A folded drone arm has to be stopped from rising past its stowed angle. This sliding pin does it, by dropping from the hinge's fixed wall into a hole in the arm's ear.

All depths run inward from the wall's outer face:
- wall: 0 to 9.8 mm, with an 8.1 mm hole
- arm's ear: 11.8 to 16 mm, with an 8.2 mm hole
- M3 set screw, entering from the side at 4.9 mm, to keep the pin captive and end its travel both ways

A leaf spring pushes the pin inward with 6 N. Its fork is 0.8 mm thick with a 5.4 mm slot, and lies 2 to 2.8 mm outside the wall. When the arm is pulled down, a 30 degree ramp in the ear drives the pin back out.

The hole is 22 mm from the fold axis and the pin must resist 60 N m, so 2.7 kN across it. It is outdoors, wet with spray, and gets no grease. Quantity: 2,400 a year.

The ear and its ramp rub on the tip at every fold, in the wet. I use 420 stainless, turned and then hardened to 50 HRC.

The pin is 7.95 mm in diameter, which leaves 0.15 mm in the wall's hole, and 21 mm long. With the tip 15.8 mm deep it engages the ear by 4 mm and stays 0.2 mm short of its far side. A travel of 4.5 mm brings the tip 0.5 mm clear of the ear. A 0.8 mm chamfer helps it find the hole.

A milled flat, 1.4 mm deep and 7.5 mm long, takes the 3 mm set screw: 7.5 - 3 gives the 4.5 mm of travel, and the flat's ends are the stops. Near the outer end a groove, 1.6 mm wide with a 5 mm floor, receives the spring's fork.

The model, in build123d:

```python
"""Stow pin. Origin in its tip, 15.8 mm deep at rest; z points outward through the wall. Sizes named _Y are measured from the hinge's middle, 36 mm inside the wall's outer face.
The rising arm's round side pushes the pin back, and it drops into the arm's ear when the arm is folded; the ear's ramp lifts it out again."""

from build123d import *

CLEVIS_W = 72
CLEVIS_SCREW_Y = 31.1
KEEPER_D = 3
PIN_FLAT = 1.4
STOW_D = 7.95
STOW_TIP_Y = 20.2
STOW_OPEN = 4.5
LEAF_STAND = 2
STOW_NECK_D, STOW_NECK_W, STOW_NECK_Z, STOW_L = 5, 1.6, CLEVIS_W / 2 + LEAF_STAND - STOW_TIP_Y, 21
STOW_PROFILE = [(STOW_D - 1.6, 0), (STOW_D, 0.8), (STOW_D, STOW_L)]
STOW_KEEPER_Z = CLEVIS_SCREW_Y - STOW_TIP_Y
STOW_FLAT = (STOW_KEEPER_Z - KEEPER_D / 2 - STOW_OPEN, STOW_KEEPER_Z + KEEPER_D / 2)


def half_section(outside, inside=None):
    """Half the section of a round piece about z, from rising lists of (diameter, z)."""
    inside = inside or [(0, outside[0][1]), (0, outside[-1][1])]
    with BuildSketch(Plane.XZ) as section:
        Polygon(*dict.fromkeys((d / 2, z) for d, z in outside + inside[::-1]), align=None)
    return section.sketch


def groove_section(grooves, width):
    """Ring grooves about z, each given as (diameter of its floor, z of its middle)."""
    with BuildSketch(Plane.XZ) as section, Locations(*[(d / 2, z) for d, z in grooves]):
        Rectangle(3, width, align=(Align.MIN, Align.CENTER))
    return section.sketch


with BuildPart() as pin:
    revolve(half_section(STOW_PROFILE), Axis.Z)
    revolve(groove_section([(STOW_NECK_D, STOW_NECK_Z + STOW_NECK_W / 2)], STOW_NECK_W), Axis.Z, mode=Mode.SUBTRACT)
    with Locations((0, STOW_D / 2 - PIN_FLAT, STOW_FLAT[0])):
        Box(STOW_D, STOW_D, STOW_FLAT[1] - STOW_FLAT[0], align=(Align.CENTER, Align.MIN, Align.MIN), mode=Mode.SUBTRACT)

result = pin.part
```
